A platform of 2.0 kg runs round a circle of 1 mm radius at up to 1,500 rpm, and its pull must be cancelled within 10% by a counterweight on the drive's neck. The neck is 15.97 mm across and rises 13 mm from a shoulder; a flat on it, 7.3 mm from the axis and centred 6.5 mm above the shoulder, faces the platform's offset and takes an M5 x 12 set screw. Bearing towers limit the turning radius to 37.7 mm, and the platform passes 15 mm above the shoulder. The yearly need is 1,000.

The target is 2.0 kg x 1 mm = 2,000 g mm. A plain round disc bored off centre gives that without a milled outline: it is turned from a slice of steel bar, then drilled and reamed off centre in a jig.

At 55 mm across and 13 mm thick the full disc weighs 242 g. With its centre 8.2 mm from the bore it supplies 242 x 8.2 = about 1,990 g mm. The 16 mm bore lies on the turning axis, so it takes nothing away. In aluminium the same disc would give about 680 g mm, so steel it is.

The far edge sweeps 8.2 + 27.5 = 35.7 mm, 2 mm inside the towers. The 13 mm thickness fills the neck and stays 2 mm below the platform. The M5 hole runs through the light side, where 11 mm of metal remains for thread, and its screw on the flat points the heavy side away from the offset. The rims have 0.5 mm chamfers.

The model, in OpenSCAD:

```openscad
// Balance disc.

$fn = 96;

disc_d = 55;
disc_t = 13;
disc_bore = 16;
disc_offset = 8.2;  // it balances the platform's 2.0 kg
chamfer = 0.5;
screw_d = 5;
eps = 0.01;

module chamfered_disc(d, t, c) {
    rotate_extrude()
        polygon([
            [0, 0],
            [d / 2 - c, 0],
            [d / 2, c],
            [d / 2, t - c],
            [d / 2 - c, t],
            [0, t]
        ]);
}

difference() {
    translate([0, -disc_offset, 0])
        chamfered_disc(disc_d, disc_t, chamfer);

    // bore
    translate([0, 0, -eps])
        cylinder(d = disc_bore, h = disc_t + 2 * eps);

    // radial hole, from the bore out through the rim
    translate([0, 0, disc_t / 2])
        rotate([-90, 0, 0])
            cylinder(d = screw_d, h = disc_d);
}
```
